- Turned by a hand dial, it raises and lowers a mower's cutter by 40 mm over 315 degrees.
- Datum: the drum's axis and its top face; depths count down from there. Angles count anticlockwise, seen from above, starting at the lug with the cutter at its highest. The drum turns anticlockwise to lower the cutter.
- The cutter's motor cup, 56 mm across, slides along the axis inside and can't turn. Its one lug, 9 mm thick, reaches 35.5 mm radius. The lug's axis must move from 7.5 to 47.5 mm depth.
- A drum head closes the top. Three 2.9 mm screws hold it, at 42.6 mm radius and 20, 130 and 260 degrees. It centres on a 73.2 mm spigot. Its skirt, 62.8 mm across, hangs down to the lug.
- The drum stands and turns on a fixed ring at 61 mm depth, 57.2 mm inside and 63.4 mm outside.
- The lug bears down with 8 N. The drum also guides the cup's upper end.
- Greased, inside a closed housing. 20,000 a year.

A hand should turn this without effort, so the sliding face decides the material: acetal runs easily on a nylon or metal lug. Without friction the lift takes 8 N x 0.04 m / 5.5 rad = 0.06 N m.

The drum is a stepped tube. Above the ramp its bore is 74 mm, which gives the lug its way. Below the ramp it narrows to a sleeve that guides the cup with at least 0.4 mm of play all round. The helical step between them is the ramp. It is 3 mm thick, like the outer wall, so the part cools evenly.

No face of the step hides behind another along the axis. Core and cavity therefore pull straight apart, and the thread-like shape needs no unscrewing tool. The ramp runs on past both ends of the 315 degrees, so the lug never reaches its edge.

The model, in CadQuery:

```python
"""Height drum. A tube with a helical step, which falls by the lift from the first mark to the last.

z counts up from the ground under the mower; the drum's top face lies at z = 213 (DRUM_TOP).
"""

import math
import cadquery as cq

DRAFT, PIN_DRAFT = 1.0, 0.55  # of walls; of core pins and guides
LIFT = 40  # cut from 60 down to 20
DIAL_STEP = 45
DIAL_MARKS = 8
DIAL_TURN = DIAL_STEP * (DIAL_MARKS - 1)
GUIDE_TOP = 152
CUP_R = 28
LUG_Z = 205.5
LUG_D = 9
LUG_WAY = 0
DRUM_BORE_R = CUP_R + 0.4  # of the drum and of its head's skirt, which together guide the cup's top
DRUM_R, DRUM_TOP, DRUM_WALL, DRUM_SCREW_R = 40, 213, 3, 42.6
SMALL_PILOT = 2.3
SMALL_BOSS = 6.6


def tan(degrees):
    return math.tan(math.radians(degrees))


def polar(r, degrees, x=0.0, y=0.0):
    return x + r * math.cos(math.radians(degrees)), y + r * math.sin(math.radians(degrees))


def peg(start, way, length, d, draft=DRAFT):
    """A boss, pin or hole: d across at its start, narrowing by its draft along its way."""
    start, way = cq.Vector(*start), cq.Vector(*way)
    if draft:
        solid = cq.Solid.makeCone(d / 2, d / 2 - length * tan(draft), length, start, way)
    else:
        solid = cq.Solid.makeCylinder(d / 2, length, start, way)
    return cq.Workplane(obj=solid)


DOWN = (0, 0, -1)
DRUM_SCREWS = [polar(DRUM_SCREW_R, way) for way in (20, 130, 260)]  # uneven, so that the head fits one way only


def ramp(start, end, height, far):
    """What lies between the drum's ramp and the level far, from start to end degrees behind the lug."""
    def cut(turn):
        way, z = LUG_WAY - turn, height(turn)
        lean = cq.Vector(*polar(tan(DRAFT) * (far - z), way - 90), far - z)
        a, b = cq.Vector(*polar(22, way), z), cq.Vector(*polar(46, way), z)
        return cq.Wire.makePolygon([a, b, b + lean, a + lean], close=True)
    count = math.ceil((end - start) / 10)
    return cq.Workplane(obj=cq.Solid.makeLoft([cut(start + (end - start) * k / count) for k in range(count + 1)]))


LUG_REACH = LUG_D / 2 * math.hypot(1, LIFT / (CUP_R * math.radians(DIAL_TURN))) + 0.03  # from the lug's axis up or down to a flank that touches it


def lug_z(turn):
    return LUG_Z - LIFT * turn / DIAL_TURN


def fall(turn):
    return lug_z(turn) - LUG_REACH


top, high = fall(-12), DRUM_TOP - GUIDE_TOP
bore, taper = DRUM_BORE_R, 0.7

drum = peg((0, 0, DRUM_TOP), DOWN, high, 2 * DRUM_R, taper)
for x, y in DRUM_SCREWS:
    drum = drum.union(peg((x, y, DRUM_TOP), DOWN, 12, SMALL_BOSS + 0.4))

inside = peg((0, 0, DRUM_TOP + 1), DOWN, high + 1, 2 * (DRUM_R - DRUM_WALL), taper)
drum = drum.cut(inside.intersect(ramp(-16, DIAL_TURN + 20, fall, DRUM_TOP + 3)))
drum = drum.cut(peg((0, 0, DRUM_TOP + 1), DOWN, DRUM_TOP + 1 - top, 2 * (DRUM_R - DRUM_WALL), taper))

outside = peg((0, 0, top - DRUM_WALL), DOWN, top - GUIDE_TOP, 2 * DRUM_R + 8, 0).cut(
    peg((0, 0, top), DOWN, high, 2 * (bore + DRUM_WALL) + 1, taper)
)
drum = drum.cut(outside.intersect(ramp(-19, DIAL_TURN + 21.5, lambda turn: fall(turn) - DRUM_WALL, GUIDE_TOP - 6)))
drum = drum.cut(outside.intersect(ramp(DIAL_TURN + 15, DIAL_TURN + 30, lambda turn: fall(DIAL_TURN + 21) - DRUM_WALL, GUIDE_TOP - 6)))

drum = drum.cut(peg((0, 0, DRUM_TOP), DOWN, high, 2 * bore + 2 * high * tan(taper), taper))
for x, y in DRUM_SCREWS:
    drum = drum.cut(peg((x, y, DRUM_TOP), DOWN, 9, SMALL_PILOT, PIN_DRAFT))

result = drum
```
